A small robot's base has a floor pan and an upper deck, both of sheet steel. This part joins them at each side and carries the hinge of the sprung wheel drive.

From the wheel axle at rest:
- Floor pan: top face 28.5 mm below. Its upright flanges have M4 clearance holes 39 and 62 mm ahead and behind, 16.5 mm below.
- Deck: underside 63.5 mm above. Its tabs have M4 clearance holes 39 mm ahead and behind, 51.5 mm above.
- Both sheets bend with a 2 mm inner radius, and the part lies against the inside of flanges and tabs.
- Hinge bush: 10 mm outside diameter, 82 mm ahead and 15 mm below.
- The axle's housing passes through. Its screw heads reach a radius of 24.5 mm, and it moves 6 mm up and 8.7 mm down.

The floor is cut away at the axle, so about 7 N m of bending crosses there. Stay within 100 mm ahead and behind. Quantity: 2,000 a year.

Everything here lies in one plane, so a flat plate will do: 4 mm S235, laser cut, with the bush seat bored and the M4 holes tapped in one set-up. Tapping the plate saves six nuts in a place that is hard to reach. One piece serves both sides of the robot.

The notch for the housing is 60 mm wide and open below, so the plate can be lowered over the drive. Its round top is centred 5 mm above the axle, because the housing's rise is what closes the gap. At full rise the screw heads still clear it by nearly 4 mm.

Above the notch 26.5 mm of plate remains. It carries the bending at 7,000 / (4 × 26.5² / 6) = 15 MPa.

The upper and lower edges stay 2 mm off the sheets, which clears their bends. A low arm reaches forward to the hinge and leaves 10.5 mm round its centre. The plate is zinc plated.

The model, in build123d:

```python
"""Side plate. Built about the axle, x to the rear and y up, its right face as seen from in front on z = 0. It joins chassis and upper plate, bridges the bearing housing and carries the cradle's hinge."""

from build123d import *

WHEEL_D = 165
AXLE_Z = WHEEL_D / 2
SHEET = 2
PLATE = 4
CHASSIS_Z = 52
UPPER_Z = 146
FRAME_X = 138.5  # over the flanges that carry the side plates
NOTCH_Y = 30
TAB_Y = 39
TAB_HOLE = 14
FOOT_Y = 62
HINGE, HINGE_EYE = (-82, -15), 10.5
NOTCH_RISE = 5  # the notches over the bearing housing stand this much above the axle
HINGE_BUSH = (8, 10, 5.5, 15, 1)
SIDE_TOP, SIDE_BACK = 54, 72  # half the side plate's upper edge; the end of its foot
CUT = Mode.SUBTRACT
FAR = 400  # beyond any face of a piece
SIDES = (-1, 1)
FLOOR_Z = CHASSIS_Z + SHEET
UPPER_TOP = UPPER_Z + SHEET
TAB_SCREWS = [[(side * FRAME_X, end * y, z) for side in SIDES for end in SIDES for y in ys] for ys, z in (((TAB_Y, FOOT_Y), CHASSIS_Z + TAB_HOLE), ((TAB_Y,), UPPER_TOP - TAB_HOLE))]


def drilled(groups):
    """A sketch of round holes from (diameter, places)."""
    with BuildSketch() as sketch:
        for d, places in groups:
            with Locations(list(places)):
                Circle(d / 2)
    return sketch.sketch


SIDE_TAPS = [(y, z - AXLE_Z) for row in TAB_SCREWS for x, y, z in row if x > 0]

(y, z), low, top = HINGE, FLOOR_Z + SHEET - AXLE_Z, UPPER_Z - SHEET - AXLE_Z
with BuildPart() as plate:
    with BuildSketch() as side:
        Polygon((y - HINGE_EYE, low), (SIDE_BACK, low), (SIDE_BACK, z + HINGE_EYE), (SIDE_TOP, top), (-SIDE_TOP, top), (y + 2 * HINGE_EYE, z + HINGE_EYE), (y - HINGE_EYE, z + HINGE_EYE), align=None)
        fillet(side.vertices(), 8)
        with Locations((0, NOTCH_RISE)):
            Circle(NOTCH_Y, mode=CUT)
            Rectangle(2 * NOTCH_Y, FAR, align=(Align.CENTER, Align.MAX), mode=CUT)
        add(drilled([(4, SIDE_TAPS), (HINGE_BUSH[1], [HINGE])]), mode=CUT)
    extrude(amount=-PLATE)

result = plate.part
```
